- Fastens a stepped bush to the arm of a derailleur cage and keeps a swinging lever on that bush.
- The arm is 2 mm chromed steel with a 3.5 mm hole. The bush stands 5.9 mm ahead of it, also with a 3.5 mm hole.
- The bush's front 3 mm is a 5.4 mm nose, on which the lever's 5.5 mm eye turns. The lever is 2 mm thick and must stay free.
- Behind the arm there is room for a head about 1.5 mm high.
- Rain, mud and salt. One in each product, 1,000,000 a year.

The bush is longer than the lever is thick, so a rivet can be set hard on the bush without touching the lever. The shank is 3.4 mm in diameter and 7.9 mm long, bush plus arm, with a riveted head of 5 by 1 mm behind the arm. The program's result shows it so, as set, and in that form it can't pass the 3.5 mm holes. So it is headed with a straight 3.4 mm shank, 10.5 mm long under the front head, which the program gives with `riveted=False`: of the 2.6 mm that stand out behind the arm, 2.1 mm form the riveted head and 0.5 mm fill the holes.

The front head is 6 mm across and 1.3 mm high. It seats on the end of the nose and overlaps the lever's eye by 0.25 mm all round. That is a narrow edge, enough to keep the lever from sliding off but not for a steady end load.

Set against chrome and upset at assembly, a plated rivet would lose its coat where it is worked. So it is cold headed from soft 304 stainless wire and passivated.

CAD program (CadQuery, mm):

```python
"""Rear pivot rivet. The result is drawn as set; make_rear_rivet(riveted=False) gives the form to be headed."""

import cadquery as cq

TAIL_HOLE = 3.5
PLAY = 0.1
END_PLAY = 0.5
FAN_Y = 39.6
ARM_Y = 45
INNER_T = 2


def stepped(head, *steps, edge=0.4):
    """A headed pin, its bearing face on z = 0 and its shank toward -z; head and steps as (diameter, length)."""
    pin = cq.Workplane("XY").circle(head[0] / 2).extrude(head[1]).faces(">Z").edges().fillet(edge)
    z = 0
    for d, length in steps:
        pin = pin.union(cq.Workplane("XY", origin=(0, 0, z)).circle(d / 2).extrude(-length))
        z -= length
    return pin.faces("<Z").edges().chamfer(0.3)


RIVETED = (5, 1)
SPARE = 2.6  # straight shank behind the arm: 2.1 forms the riveted head, 0.5 fills the holes
REAR_RIVET = (6, 1.3), (TAIL_HOLE - PLAY, ARM_Y + INNER_T - FAN_Y + END_PLAY), RIVETED


def make_rear_rivet(riveted=True):
    """As set, the last step being the head riveted on its tail; or as headed, with a straight shank that passes the holes."""
    head, (d, grip), tail = REAR_RIVET
    return stepped(head, (d, grip), tail) if riveted else stepped(head, (d, grip + SPARE))


result = make_rear_rivet()
```
